Model airplane wheels with soft foam tyres, 5.5 mm wide, turn freely on fixed steel axles of 0.9 mm. Foam can't run on wire, so each needs a hub. Three go into an airplane, which makes 300,000 a year. Tyres of 25.5 and 20.5 mm must both take it.

Measured along the axle from the tyre's middle, the leg's bend begins 2.85 mm inboard, and the retaining cap's face is 1.85 mm outboard. The hub must fit between them and turn without binding. The tyre's bore and its outer side will be shaped to your piece, and the two are glued.

A hard landing puts 1 N on one wheel. The wheels roll on hall floors and in damp grass, unlubricated, for a few metres at a time.

The hub spreads the axle's load into soft foam and gives the wheel a plain bearing. ABS glues well, and at 1 N / (0.9 x 4.4) = 0.25 MPa on the wire, a plain bore is enough for such short runs.

The hub is 4.4 mm long in the 4.7 mm between bend and cap, so it floats by 0.3 mm. The bore is 1.1 mm on the 0.9 mm axle, which leaves room for dirt. A small chamfer at the inner end helps to thread it on and keeps it off the bend.

The barrel is 4 mm in diameter. That brings the landing load on the foam to about 0.1 MPa over some 2.5 mm of tyre; on the bare wire it would be over four times as much.

A flange of 8 x 1.2 mm at the outer end sits in the tyre's side. It gives the glue a flat ring and keeps the tyre square to the axle. The barrel's inner end is tapered to enter the foam.

CAD program (build123d, mm):

```python
"""Wheel hub."""

from build123d import *

HUB_BORE = 1.1
TYRE_WIDE = 5.5
HUB_LONG = 4.4
HUB_BARREL = 4
HUB_FLANGE = 8
HUB_FLANGE_THICK = 1.2
HUB_END = HUB_LONG - TYRE_WIDE / 2


def outline(points):
    return Wire.make_polygon([Vector(p) for p in points])


def turned(profile):
    """A solid about z from points (radius, z)."""
    return Solid.revolve(Face(outline([(r, 0, z) for r, z in profile])), 360, Axis.Z)


inner, seat, bore, barrel = -TYRE_WIDE / 2, HUB_END - HUB_FLANGE_THICK, HUB_BORE / 2, HUB_BARREL / 2
with BuildPart() as hub:
    add(turned([(bore + 0.2, inner), (barrel - 0.4, inner), (barrel - 0.04, inner + 0.4), (barrel, seat), (HUB_FLANGE / 2, seat),
                (HUB_FLANGE / 2 - 0.1, HUB_END), (bore, HUB_END), (bore, inner + 0.2)]))

result = hub.part
```
